Each outer wing of a drone plugs on to the centre wing, and this rib closes its root. Sizes are aft of the leading edge and up from the chord line. The section is NACA 4413 on a 486 mm chord, under 1.15 mm skins. A joiner tube of 44.8 mm passes at 176 and 18 mm and is bonded in. An 8 mm pin on the centre wing enters at 280 and 17 mm and stops the wing from twisting, against 28 N m. An electrical plug of 16 mm sits at 250 and 18 mm. A draw latch rated at 1.2 kN lies in a recess of the upper skin, 26 mm wide with its floor at 41.5 mm, and is held by one M4 at 210 mm. A web stands at 295 mm. The yearly need is 120.

Twisting is shared between joiner and pin, 104 mm apart, so the pin pushes with 28 / 0.104 = 270 N. On 8 mm of aluminium that is 4 MPa, and the hole won't wear oval as it might in laminate.

The latch sets the thickness. Its M4 screw goes down into the rib's edge, and in an 8 mm plate 2 mm of metal stays on either side of the thread. I cut the outline from 6061-T6 plate by laser, then drill and tap the edge. The thread is 10 mm long.

The pin's hole is 8.3 mm, loose enough to find while the long joiner is already guiding the wing. The joiner's hole leaves 0.15 mm all round for adhesive. Under the latch's recess the rib has a flat land, so the screw clamps the skin on metal. A window from 40 to 144 mm saves mass and leaves a rim of at least 6 mm.

The part in OpenSCAD (millimetres):

```openscad
// Outer root rib.

$fn = 96;
eps = 0.01;

SKIN = 1.15;
GLUE = 0.15;
JOINT_RIB_T = 8;
HARD_RIM = 8;
EDGE = 1;  // half the thickness of a trailing edge
LAND = SKIN + GLUE / 3;  // a rib's land below the floor of a recess
RECESS_DRAFT = 45;  // the walls of the skins' recesses
CHORD = 487;
WING_FOIL = [0.13, 0.04];  // thickness and camber: NACA 4413
DIHEDRAL = 1.2;
PANEL = 1560;
TIP_SWEEP = 24;
TIP_CHORD = 356;
SPAR_X = 176;
SPAR_Z = 18;
JOINER_D = 44.8;
LATCH_X = 210;
LATCH_Z = 41.5;
LATCH_POCKET = [26, 84];
LATCH_SCREW_Y = 7;
PLUG_AT = [250, 18];
PLUG_D = 16;
PIN_AT = [280, 17];
PIN_D = 8;
WEB_X = 295;
PITCH = 0.7;  // M4

RIB_PASS = 2 * GLUE;  // play of a tube in a rib
JOINT_DROP = LATCH_SCREW_Y * tan(DIHEDRAL);
OUTER_ROOT_HOLES = [  // x, z, d; in line with the centre wing's
    [SPAR_X, SPAR_Z, JOINER_D + RIB_PASS],
    [PLUG_AT.x, PLUG_AT.y - JOINT_DROP, PLUG_D + 0.2],
    [PIN_AT.x, PIN_AT.y - JOINT_DROP, PIN_D + 0.3]
];
WINDOW = [40, 144];  // from, to
X0 = 25;
X1 = WEB_X - GLUE;
thickness = JOINT_RIB_T;

// The wing's section at the rib
station_y = LATCH_SCREW_Y + JOINT_RIB_T / 2;
nose = TIP_SWEEP * station_y / PANEL;
chord = CHORD + (TIP_CHORD - CHORD) * station_y / PANEL;
foil_steps = 160;

// The upper (1) or lower (-1) surface of a NACA four-digit section at x.
function height(x, side) =
    let (
        thick = WING_FOIL[0],
        camber = WING_FOIL[1],
        s = max(x - nose, 0) / chord,
        half = 5 * thick * (0.2969 * sqrt(s) - 0.126 * s - 0.3516 * pow(s, 2)
                            + 0.2843 * pow(s, 3) - 0.1036 * pow(s, 4)),
        mean = s < 0.4 ? camber / 0.16 * (0.8 * s - s * s)
                       : camber / 0.36 * (0.2 + 0.8 * s - s * s)
    )
    chord * (mean + side * half) + side * EDGE * s;

function surface_point(u, side) =
    let (x = nose + chord * u * u) [x, height(x, side)];

// A point of that surface, moved inward by inset.
function inset_point(u, side, inset) =
    let (
        here = surface_point(u, side),
        ahead = surface_point(u + 1e-6, side) - here,
        way = u > 0 ? ahead / norm(ahead) : [0, side]
    )
    here + [way.y, -way.x] * side * inset;

module foil(inset = 0, reach = 1) {
    step = sqrt(reach) / foil_steps;
    polygon(concat(
        [for (k = [0 : foil_steps]) inset_point(k * step, 1, inset)],
        [for (k = [foil_steps : -1 : 1]) inset_point(k * step, -1, inset)]
    ));
}

module window(a, b, rim) {
    top = min(height(a, 1), height(b, 1)) - rim;
    bottom = max(height(a, -1), height(b, -1)) + rim;
    r = min((top - bottom) / 3, 8);
    translate([(a + b) / 2, (top + bottom) / 2])
        offset(r = r) offset(delta = -r)
            square([b - a, round(top - bottom)], center = true);
}

// A land in the middle bears, and the corners are relieved.
module seat(width) {
    foot = width / 2 + 2;
    r = 3;
    turn = 90 - RECESS_DRAFT;
    centre = [foot - r * tan(turn / 2), r - 1];
    half = concat(
        [[foot - 6, 0], [foot - 4.5, -1]],
        [for (i = [0 : 12])
            let (a = -90 + turn * i / 12) centre + r * [cos(a), sin(a)]],
        [[foot + 20 * tan(RECESS_DRAFT), 19]]
    );
    polygon(concat(
        half,
        [for (i = [len(half) - 1 : -1 : 0]) [-half[i].x, half[i].y]]
    ));
}

// A rib in its flat.
module rib_sketch() {
    difference() {
        intersection() {
            foil(SKIN + GLUE, 0.94);
            translate([X0, -100]) square([X1 - X0, 200]);
        }
        for (h = OUTER_ROOT_HOLES)
            translate([h[0], h[1]]) circle(d = h[2]);
        window(WINDOW[0], WINDOW[1], HARD_RIM);
        translate([LATCH_X, LATCH_Z - LAND]) seat(LATCH_POCKET[0]);
    }
}

// A bore down from the origin; thread: the length that is tapped.
module bore(d, depth, thread) {
    translate([0, 0, -thread]) cylinder(d = d, h = thread + eps);
    translate([0, 0, -depth]) cylinder(d = d - PITCH, h = depth);
}

difference() {
    rotate([90, 0, 0])
        linear_extrude(height = thickness, center = true, convexity = 10)
            rib_sketch();
    translate([LATCH_X, 0, LATCH_Z - LAND]) bore(4, 14, 10);
}
```
